- A spindle must turn a full circle but stop at 185° each way, before its hoses are overwound. This part turns with it and pushes a loose ball to the end of a groove.
- Datum: spindle axis; z = 0 is the ball's centre.
- Ball: 10 mm, on a radius of 17, free to roll 33° each way from its middle place, which is opposite the dog at home.
- Spindle: 12 mm, with a flat 5 from the axis. Seen from above at home, the flat is 90° clockwise from the ball's middle place.
- Clamped between a collar, top at z 0.5, and a pulley, underside at z 5.5.
- The groove is in a fixed plate, whose top is at z = 0. A rib on it stands 28 from the axis.
- Motor torque at the stop: 1.6 N m. Homing meets it at 60°/s; a fault could at 600°/s, with about 0.2 J.
- Greased. 400 a year.

The stop angle sets the finger's width. Ball and finger touch when their centres are 5 + 3 = 8 apart across the finger, which at radius 17 is 28°. The ball stops at 33°, so the spindle goes 5° past the half turn: 185°, with a finger 6 wide.

The hub is 22 across, 1 mm clear of the ball, and the finger reaches out to 21, past the ball's centre. A D-shaped hole with 0.1 play fits the spindle's flat. All of this is one outline, so it is laser-cut from 5 mm S235, tumbled and zinc plated.

The dog also fits the flat upside down. Its finger then points at the ball at home, and the spindle stops after 5° one way but only after 365° the other, which overwinds the hoses. So the laser also etches a 3 mm dot on the finger's upper face, 0.2 deep to show through the zinc, and the dog goes on with its dot up. The pulley then hides the dot, so before the hoses go on, the spindle must be turned by hand from home to each stop, which must come just past half a turn both ways. From stop to stop it is 370° either way up, so that alone shows nothing.

They touch 15 from the axis, so at 1.6 N m the ball pushes with 107 N, 4.4 from the finger's root: 470 N mm on 30 mm³ is 16 N/mm². A hit at full speed is far harder and may mark the finger; that has to be tested.

CAD program (build123d, mm):

```python
"""R stop dog. After half a turn either way its finger rolls the ball to the end of its track, so the hoses can't be wound further.
Here z = 0 is the dog's underside, 0.5 above the ball's centre."""

from build123d import *

STOP_BALL = 10
STOP_R = 17
DOG_T = 5
DOG_W = 6
DOT_D = 3
DOT_DEEP = 0.2
JOURNAL_D = 12
CUT = Mode.SUBTRACT


def span(size):
    return size if isinstance(size, tuple) else (-size / 2, size / 2)


def patch(x, y, r=0, mode=Mode.ADD):
    """A rectangle in a sketch; each size is a pair of limits, or a length about 0."""
    (x0, x1), (y0, y1) = sorted(span(x)), sorted(span(y))
    with Locations(((x0 + x1) / 2, (y0 + y1) / 2)):
        RectangleRounded(x1 - x0, y1 - y0, r, mode=mode) if r else Rectangle(x1 - x0, y1 - y0, mode=mode)


HUB_FLAT = JOURNAL_D / 2 - 1


def keyed_bore():
    """A hole that the shaft's flat drives."""
    with BuildSketch() as bore:
        Circle(JOURNAL_D / 2 + 0.1)
        patch((HUB_FLAT + 0.1, JOURNAL_D), JOURNAL_D, mode=CUT)
    return bore.sketch


with BuildPart() as dog:
    with BuildSketch():
        Circle(STOP_R - STOP_BALL / 2 - 1)
        patch(DOG_W, (-STOP_R - 4, 0), 1)
        add(keyed_bore(), mode=CUT)
    extrude(amount=DOG_T)
    with BuildSketch(Plane.XY.offset(DOG_T)):  # etched dot: this face goes up, or the hoses can be overwound
        with Locations((0, -STOP_R)):
            Circle(DOT_D / 2)
    extrude(amount=-DOT_DEEP, mode=CUT)

result = dog.part
```
